Background: this is the fixed internal gear of a compact planetary drive for a walking aid. It also backs the drive's output bearing. Heights are from the shoulder in the housing on which it sits.

- Housing bore: 78.5 mm. Nothing may reach below the shoulder, where planet wheels turn 0.5 mm away.
- Three planet pinions with 20 teeth, module 0.6, 20°, unshifted, run on an 18 mm radius. Their teeth reach from -0.5 to 7.1.
- A turning flange, 53 mm across, starts at 7.2.
- The bearing's outer ring, 54.7 to 61 mm across, must rest at 8.7.
- The cap's spigot, bored 61 mm, comes down to 7.15.
- Six M3 screws pass through on a 73 mm circle. Two 4 mm dowels at radius 37, 8.5° and 171.5° from one screw, must only clock the gear.
- Peak torque on the gear: 33 N m, reversing, in grease.
- Yearly need: 400.

The pinions fix the tooth count: 20 + 2 × 18 / 0.6 = 80. At peak each mesh carries 33 / 0.024 / 3 = 458 N. Over a 7 mm face, with a form factor of 0.5, that is about 220 MPa at the root.

42CrMo4 bar, bought tempered to 30 HRC, bears this without hardening after cutting, which could distort a thin ring. The blank is turned, its ears are milled, and the teeth are broached. They are open at both ends, and the bore widens to 57.6 mm above them, so the broach runs out freely and the turning flange has room.

Behind the tooth roots the rim is 3.75 mm thick. Six ears reach out to 78.45 mm, centre the gear and take the screws. They end at 7.0 mm, 0.15 mm short of the cap, so the cap's screws clamp the bearing on the gear's 60.8 mm flange. The two dowel slots are open to the rim and leave the centring to the ears.

The part in FreeCAD (millimetres):

```python
"""Ring gear. The housing's shoulder, on which it sits, is at z = 37.8; z points toward the output bearing."""

import math
import FreeCAD as App
import Part
from FreeCAD import Vector

SIDES = (1, -1)
PRESS = 0.02
SLIP = 0.05
LEAD = 0.5
CLEAR = {2.5: 2.9, 3: 3.4, 4: 4.5, 5: 5.5, 6: 6.6}
DRUM_D = 82
CAP_SCREWS = 6
CAP_PCD = 73
MODULE = 0.6
BACKLASH = 0.04
RING_TEETH = 80
PIN_D = 4
PIN_FREE = PIN_D + PRESS
RING_Z = (37.8, 44.8)
RING_D = 57
RING_TIP_D = 47
RING_SEAT = 78.5
RING_EAR = 8
RING_FLANGE = (57.6, 60.8)
RING_FLANGE_Z = 43.5
DOWEL_R = 37
DOWEL_ANGLES = (8.5, 171.5)
DOWEL_EAR = 10
ROLLER_Z = (46.5, 51.5)


def sin(degrees):
    return math.sin(math.radians(degrees))


def cos(degrees):
    return math.cos(math.radians(degrees))


def polar(radius, angle):
    return radius * cos(angle), radius * sin(angle)


def circle_of(radius, count, start=0):
    return [polar(radius, start + 360 / count * k) for k in range(count)]


def rod(d, z0, z1, at=(0, 0)):
    return Part.makeCylinder(d / 2, z1 - z0, Vector(*at, z0))


def half_section(points):
    """The face of a turned piece from (diameter, z) corners; a third number chamfers that corner."""
    corners = [Vector(d / 2, 0, z) for d, z in chamfered(points)]
    return Part.Face(Part.makePolygon(corners + corners[:1]))


def chamfered(points):
    corners = []
    for k, (d, z, *size) in enumerate(points):
        if not size:
            corners.append((d, z))
            continue
        for other in (points[k - 1], points[(k + 1) % len(points)]):
            run = math.hypot((other[0] - d) / 2, other[1] - z)
            corners.append((d + (other[0] - d) * size[0] / run, z + (other[1] - z) * size[0] / run))
    return corners


def tooth_flank(teeth, root, tip, thinner, count=3):
    """(radius, half the tooth's angle) up one flank of a 20 degree involute tooth."""
    pitch = MODULE * teeth / 2
    base = pitch * cos(20)
    roll = lambda r: math.tan(math.acos(base / r)) - math.acos(base / r)
    half = (MODULE * math.pi / 2 - thinner) / (2 * pitch) + roll(pitch)
    return [(r, math.degrees(half - roll(r))) for r in (root + (tip - root) * k / (count - 1) for k in range(count))]


def gear_outline(teeth, root, tip, thinner=BACKLASH):
    flank = tooth_flank(teeth, root, tip, thinner)
    edges = []
    for k in range(teeth):
        a, b = 360 / teeth * k, 360 / teeth * (k + 1)
        up = [Vector(*polar(r, a - half), 0) for r, half in flank]
        down = [Vector(*polar(r, a + half), 0) for r, half in flank[::-1]]
        following = Vector(*polar(root, b - flank[0][1]), 0)
        edges += [
            Part.Arc(*up).toShape(),
            Part.LineSegment(up[-1], down[0]).toShape(),
            Part.Arc(*down).toShape(),
            Part.LineSegment(down[-1], following).toShape(),
        ]
    return Part.Face(Part.Wire(edges))


RING_SECTION = [(RING_TIP_D, RING_Z[0]), (RING_SEAT - SLIP, RING_Z[0], LEAD), (RING_SEAT - SLIP, RING_Z[1]), (RING_FLANGE[1], RING_Z[1]),
                (RING_FLANGE[1], ROLLER_Z[0]), (RING_FLANGE[0], ROLLER_Z[0]), (RING_FLANGE[0], RING_Z[1]), (RING_TIP_D, RING_Z[1])]
RING_ROOT = MODULE * (RING_TEETH / 2 + 1.25)
DOWELS = [polar(DOWEL_R, a) for a in DOWEL_ANGLES]
DOWEL_SLOTS = [((x - side * 0.3, y), (side * DRUM_D / 2, y)) for side, (x, y) in zip(SIDES, DOWELS)]


def between_ears(d, z0, z1, count, width, side=0):
    """All that lies outside a circle with ears; the two on the x axis may reach further to one side."""
    height = z1 - z0
    length = DRUM_D - d + width
    ear = Part.makeBox(length, width, height, Vector((d - length) / 2, -width / 2, z0))
    inside = [ear.rotated(Vector(0, 0, 0), Vector(0, 0, 1), 360 / count * k) for k in range(count)]
    if side:
        inside.append(Part.makeBox(DRUM_D + width, side, height, Vector(-(DRUM_D + width) / 2, 0, z0)))
    eared = rod(d, z0, z1).multiFuse(inside).removeSplitter()
    outline = rod(2 * DRUM_D, z0, z1).cut(eared).removeSplitter().Solids[0]
    corners = [e for e in outline.Edges
               if abs(math.hypot(e.CenterOfMass.x, e.CenterOfMass.y) - d / 2) < 0.01
               and abs(e.CenterOfMass.z - (z0 + z1) / 2) < 0.01]
    return outline.makeFillet(4.2, corners)


def dowel_slots(width, z0, z1):
    """Open to the rim, which centres the piece: the dowels only clock it."""
    slots = []
    for (x, y), (mouth, _) in DOWEL_SLOTS:
        r = width / 2
        top, bottom = Vector(x, y + r, z0), Vector(x, y - r, z0)
        end = Part.Arc(top, Vector(x - math.copysign(r, mouth), y, z0), bottom).toShape()
        sides = Part.makePolygon([bottom, Vector(mouth, y - r, z0), Vector(mouth, y + r, z0), top])
        slots.append(Part.Face(Part.Wire([end] + sides.Edges)).extrude(Vector(0, 0, z1 - z0)))
    return slots


piece = half_section(RING_SECTION).revolve(Vector(0, 0, 0), Vector(0, 0, 1), 360)
# Six ears centre it in the housing; its flange backs the output bearing all round
piece = piece.cut(between_ears(RING_FLANGE[1], RING_Z[0], RING_Z[1], CAP_SCREWS, RING_EAR, DOWEL_EAR))
piece = piece.cut(between_ears(RING_D, RING_Z[0], RING_FLANGE_Z, CAP_SCREWS, RING_EAR, DOWEL_EAR))
piece = piece.removeSplitter()
gear = gear_outline(RING_TEETH, RING_TIP_D / 2 + 0.02, RING_ROOT, thinner=-BACKLASH)
piece = piece.cut(gear.extrude(Vector(0, 0, ROLLER_Z[0])))
for at in circle_of(CAP_PCD / 2, CAP_SCREWS):
    piece = piece.cut(rod(CLEAR[3], *RING_Z, at))
for slot in dowel_slots(PIN_FREE, *RING_Z):
    piece = piece.cut(slot)

result = piece.removeSplitter()
Part.show(result)
```
